Design the case that hangs under a drone's nose with its modem and forward camera. Datum: the plate's underside z = 0, middle of the case x = 0.

Two M2.5 screws come down through the plate at x = ±22.5; the plate is 54 wide there. The floor is 75 mm below; stay 15 clear of it.

The modem board, 30 x 41 x 1, stands upright with its centre at z = -24.5 and has holes at 24.4 x 35. A shield 26 x 27 x 2.4 faces forward, plugs 3.5 high face back. It gives off 2.4 W. Data and supply leads leave on the left at z = -14, aerial leads on both sides at z = -34.

The camera, 8.5 square and 4 deep with a 6 mm lens, looks ahead at z = -37. Its ribbon, 0.2 thick and 12.5 wide, runs up behind it and leaves to the rear, over the modem's top edge. A separate cover, notched at the top for the ribbon, closes the back.

Landing: 12 N down. Showers must drain. 25 a year.

Modem and camera need the same stretch of height, so I put one behind the other. Seats 7.5 mm high hold the modem off the front wall: 4 for the camera, 2.4 for the shield, and 1.1 left for the ribbon. The case is then 35 mm wide and 58.5 mm high, about 17 mm off the floor.

Sintered PA12 suits 25 a year, lets the aerials' signals pass, and forms seats, camera nest and flange in one piece with 1.6 mm walls. It is built on its front wall, open side up.

The flange is 53 mm wide and 7 mm deep, enough for brass threaded inserts that take the two plate screws. The modem's seats have 1.8 mm pilot holes for tapping screws, and a boss at the bottom takes the cover's screw.

Four slots in front of the shield let air in. Two in the floor let out air and rain. The leads lie in notches open at the back, so they go in with their plugs on.

The part in CadQuery (millimetres):

```python
"""Pod. Case of the modem and the forward camera, hung under the nose by its flange."""

import math
import cadquery as cq

INSERT_D = 3.5
INSERT_HOLE_L = 5.5
TAPPING_PILOT = 1.8
LEAD_IN = 0.3
SLIDE_FIT = 0.3  # a side, round the camera and its lens
CAMERA_W = 8.5
CAMERA_H = 4
LENS_D = 6
CUP_WALL = 1.2
POD_W, POD_D, POD_H, POD_WALL, POD_R = 35, 18, 58.5, 1.6, 2
POD_FLANGE_W, POD_FLANGE_H, POD_SCREW_X = 53, 7, 22.5
POD_LID_SCREW_Z = -49.5
POD_CAMERA_Z = -37
POD_USB_Z = -14
POD_COAX_Z = -34
MODEM_Z = -24.5
MODEM_HOLES = (24.4, 35)
MODEM_BOSS_H = 7.5
POD_BOSS_D = 5.6
POD_VENT, POD_VENT_PITCH, POD_VENT_Z = (18, 2), 4.5, -20.5
POD_BACK, POD_INSIDE = POD_WALL - POD_D / 2, POD_D / 2 - POD_WALL  # y of the lid's seat and of the front wall's inner face
MODEM_Y = POD_INSIDE - MODEM_BOSS_H
SIDES = (1, -1)


def four(x, y, middle=0):
    return [(i * x, middle + j * y) for j in SIDES for i in SIDES]


POD_SCREWS = [(s * POD_SCREW_X, 0) for s in SIDES]
MODEM_SCREWS = four(MODEM_HOLES[0] / 2, MODEM_HOLES[1] / 2, MODEM_Z)


def pod_plane(y):
    """Looks at the pod from behind: x to the right, z up; extrusions of negative length run toward the nose."""
    return cq.Workplane("XZ", origin=(0, y, 0))


depth, pocket = POD_D - POD_WALL, CAMERA_W + 2 * SLIDE_FIT

flange = cq.Workplane("XY", origin=(0, POD_BACK, -POD_FLANGE_H)).box(
    POD_FLANGE_W, depth, POD_FLANGE_H, centered=(True, False, False)
)
cavity = (
    pod_plane(POD_BACK)
    .center(0, -POD_H / 2)
    .rect(POD_W - 2 * POD_WALL, POD_H - 2 * POD_WALL)
    .extrude(POD_BACK - POD_INSIDE)
    .edges("|Y")
    .fillet(0.6)
)
pod = (
    cq.Workplane("XY", origin=(0, POD_BACK, -POD_H))
    .box(POD_W, depth, POD_H, centered=(True, False, False))
    .union(flange)
    .edges("|Y and (not >Z)")
    .fillet(POD_R)
    .cut(cavity)
)

# seats of the modem, tied to the side walls
seats = (
    pod_plane(POD_INSIDE)
    .pushPoints([(math.copysign(abs(x) + 0.7, x), z) for x, z in MODEM_SCREWS])
    .rect(POD_BOSS_D + 1.4 + 0.8, POD_BOSS_D)
    .extrude(MODEM_BOSS_H)
    .edges("|Y")
    .fillet(1)
)
# boss of the lid's screw
lid_boss = (
    pod_plane(POD_INSIDE)
    .center(0, POD_LID_SCREW_Z)
    .circle(POD_BOSS_D / 2)
    .extrude(POD_INSIDE - POD_BACK)
)
# nest of the camera
nest = (
    pod_plane(POD_INSIDE)
    .center(0, POD_CAMERA_Z)
    .rect(pocket + 2 * CUP_WALL, pocket + 2 * CUP_WALL)
    .extrude(CAMERA_H - 1)
    .edges("|Y")
    .fillet(CUP_WALL)
    .cut(pod_plane(POD_INSIDE).center(0, POD_CAMERA_Z).rect(pocket, pocket).extrude(CAMERA_H - 1))
)
pod = pod.union(seats).union(lid_boss).union(nest)

lens_hole = (
    pod_plane(POD_INSIDE)
    .center(0, POD_CAMERA_Z)
    .circle(LENS_D / 2 + SLIDE_FIT)
    .extrude(-POD_WALL)
)
modem_pilots = pod_plane(MODEM_Y).pushPoints(MODEM_SCREWS).circle(TAPPING_PILOT / 2).extrude(-7)
lid_pilot = pod_plane(POD_BACK).center(0, POD_LID_SCREW_Z).circle(TAPPING_PILOT / 2).extrude(-7)
pod = pod.cut(lens_hole).cut(modem_pilots).cut(lid_pilot)

# air enters in front of the modem's shield
inlet = (
    pod_plane(POD_INSIDE)
    .center(0, POD_VENT_Z)
    .rarray(1, POD_VENT_PITCH, 1, 4)
    .slot2D(*POD_VENT)
    .extrude(-POD_WALL)
)
# and leaves, with any rain, through the floor
outlet = (
    cq.Workplane("XY", origin=(0, 0, -POD_H))
    .rarray(1, POD_VENT_PITCH, 1, 2)
    .slot2D(*POD_VENT)
    .extrude(POD_WALL)
)
# notch for the USB and supply leads
usb_notch = cq.Workplane("YZ").center(POD_BACK, POD_USB_Z).slot2D(13, 3).extrude(-POD_W)
# notches for the aerial leads
coax_notches = (
    cq.Workplane("YZ").center(POD_BACK, POD_COAX_Z).slot2D(13, 1.6).extrude(POD_W, both=True)
)
pod = pod.cut(inlet).cut(outlet).cut(usb_notch).cut(coax_notches)

result = (
    pod.faces(">Z")
    .workplane(origin=(0, 0, 0))
    .pushPoints(POD_SCREWS)
    .cskHole(INSERT_D, INSERT_D + 2 * LEAD_IN, 90, depth=INSERT_HOLE_L)
)
```
